First gear of a model servo's reduction, on the shaft of a small brushed motor. Heights z in mm from the servo's base.

- Shaft: 1.5 in diameter, with a flat 0.45 from the axis. The flat runs from a shoulder at z 24.1 to the shaft's end at z 26.2.
- It drives an acetal wheel of 51 teeth, module 0.3, 20 degrees, profile shift -0.4, at 9.02 centres. That is 0.02 more than standard. The wheel's face lies from z 24.5 to 26.0.
- Torque 5.7 mN·m at stall, in both directions; up to 14,200 rpm.
- Room: a round hollow 5.6 across, open toward the wheel, with its roof at z 26.5.
- It must stay on the shaft for life under vibration, without glue. The grease is shared with the other gears.
- 50,000 a year.

The centres give 2 x 9.00 / 0.3 = 60 teeth in all, so this pinion has 9. A shift of +0.4 thickens its weak roots, and with the wheel's -0.4 the centres stay standard.

The tooth force is only 5.7 / 1.35 = 4.2 N, so free-cutting brass is strong enough, and it runs well on acetal. It is turned from bar, broached and hobbed.

The difficulty is the rim. Between the 2.19 root circle and the bore only 0.35 is left. A common press of 0.02 would stretch it by 1.3 per cent, well past yield. So the bore is a D that takes the torque on the shaft's flat, and it is just 0.005 tight to keep the pinion from creeping off.

At 2.1 long it fills the flat and passes the wheel's face by 0.4 below and 0.2 above, which covers the end play.

The model, in build123d:

```python
"""Motor pinion."""

import math
from build123d import *

MOTOR_PINION, FIRST_WHEEL = (0.3, 9, 0.4), (0.3, 51, -0.4)  # 0.3 is the finest hob
SECOND_WHEEL = (0.3, 49, -0.45)
THIRD_WHEEL = (0.4, 35, -0.4)
OUTPUT_WHEEL = (0.5, 32, -0.4)
PRESSURE_ANGLE = 20
ANODISE = 0.025  # the output gear's hard coat adds this to a tooth's thickness
BACKLASH = {FIRST_WHEEL: 0.05, SECOND_WHEEL: 0.03, THIRD_WHEEL: 0.02, OUTPUT_WHEEL: 0.02 + ANODISE}
MOTOR_PINION_Z, MOTOR_PINION_H, MOTOR_PINION_PRESS = 24.1, 2.1, 0.005  # the shaft's flat drives it; the light press only keeps it on
MOTOR_SHAFT_D = 1.5
MOTOR_FLAT = 0.45


def slope(degrees):
    return math.tan(math.radians(degrees))


def tip_d(gear):
    module, teeth, shift = gear
    return module * (teeth + 2 + 2 * shift)


def root_d(gear):
    return tip_d(gear) - 4.5 * gear[0]


def level(z):
    return Plane.XY.offset(z)


def thinning(gear):
    return BACKLASH.get(gear, 0)


def teeth_outline(gear):
    """Involute teeth, one of them on +x."""
    module, teeth, shift = gear
    tip, root, base = tip_d(gear) / 2, root_d(gear) / 2, module * teeth / 2 * math.cos(math.radians(PRESSURE_ANGLE))
    roll = lambda r: math.sqrt((r / base) ** 2 - 1) - math.acos(base / r) if r > base else 0
    thick = module * (math.pi / 2 + 2 * shift * slope(PRESSURE_ANGLE)) - thinning(gear)
    half = lambda r: thick / (module * teeth) + roll(module * teeth / 2) - roll(r)
    spot = lambda r, a: Vector(r * math.cos(a), r * math.sin(a))
    foot = root + 0.2 * module  # below it the root is rounded
    start, pitch = max(foot, base), 2 * math.pi / teeth
    radii = [start + (tip - start) * (k / 4) ** 1.5 for k in range(5)]
    edges = []
    for mid in (k * pitch for k in range(teeth)):
        for side in (-1, 1):
            edges.append(Edge.make_spline([spot(r, mid + side * half(r)) for r in radii]))
            if start > foot:
                edges.append(Edge.make_line(spot(foot, mid + side * half(foot)), spot(start, mid + side * half(foot))))
        edges.append(Edge.make_three_point_arc(spot(tip, mid - half(tip)), spot(tip, mid), spot(tip, mid + half(tip))))
        edges.append(Edge.make_three_point_arc(spot(foot, mid + half(foot)), spot(root, mid + pitch / 2), spot(foot, mid + pitch - half(foot))))
    face = Face(Wire(edges))
    return face if face.normal_at().Z > 0 else -face


def motor_pinion_bore():
    with BuildSketch() as bore:
        Circle((MOTOR_SHAFT_D - MOTOR_PINION_PRESS) / 2)
        with Locations((MOTOR_FLAT, 0)):
            Rectangle(MOTOR_SHAFT_D, MOTOR_SHAFT_D, align=(Align.MIN, Align.CENTER), mode=Mode.SUBTRACT)
    return bore.sketch


teeth, bore = teeth_outline(MOTOR_PINION), motor_pinion_bore()
with BuildPart() as part:
    with BuildSketch(level(MOTOR_PINION_Z)):
        add(teeth)
        add(bore, mode=Mode.SUBTRACT)
    extrude(amount=MOTOR_PINION_H)

result = part.part
```
